A hand-steered spindle under a glass lifter must stop at 90° to either side, so that the tiller's lead is not wound up. This piece turns with the spindle and meets two fixed stops.

Datum: the spindle's axis, and the upward shoulder on it at z = 0.

- Spindle: 70 diameter below the shoulder, 58 above.
- Stops: two 20 mm round bars at a radius of 68, at 108.9° to either side of straight ahead for this piece. They hang from z = 23 down to z = -2.
- Above: a fixed tube of 100 diameter ends at z = 16. Keep 4 clear.
- Torque against a stop: 229 N·m, from 200 N on each of two grips, 573 from the axis.

One per machine, 200 a year.

The piece is flat, so it is laser-cut from 10 mm S355 and welded to the spindle. A 58.5 mm hole slips over the neck, and the plate rests on the shoulder. It then ends 6 mm below the fixed tube.

The finger's width sets the lock angle. At 24 mm wide, its flank meets the 20 mm stop when their centre lines are 12 + 10 = 22 mm apart; at a radius of 68 that is 18.9°, and 108.9 - 18.9 gives 90°. Contact is 64 mm from the axis. The finger reaches 80, so it covers the stop fully.

The force there is 229 / 0.064 = 3.6 kN. At the edge of the ring, 21 mm further in, it bends the finger with 76 N·m, or 79 MPa.

The ring is 86 mm across and overhangs the shoulder by 8 mm, which leaves a corner for the weld beneath.

The part in FreeCAD (millimetres):

```python
"""Steering finger."""

import FreeCAD as App
import Part
from FreeCAD import Vector

WELD_PLAY = 0.5
STEER_SEAL = (58, 80, 8)
SPINDLE_FOOT = 70
SPINDLE_NECK = STEER_SEAL[0]
FINGER_WIDTH = 24
FINGER_REACH = 80
FINGER_T = 10

ring = Part.makeCylinder(SPINDLE_FOOT / 2 + 8, FINGER_T)
finger = Part.makeBox(FINGER_REACH, FINGER_WIDTH, FINGER_T, Vector(0, -FINGER_WIDTH / 2, 0))
bore = Part.makeCylinder((SPINDLE_NECK + WELD_PLAY) / 2, FINGER_T + 2, Vector(0, 0, -1))

result = ring.fuse(finger).cut(bore).removeSplitter()
Part.show(result)
```
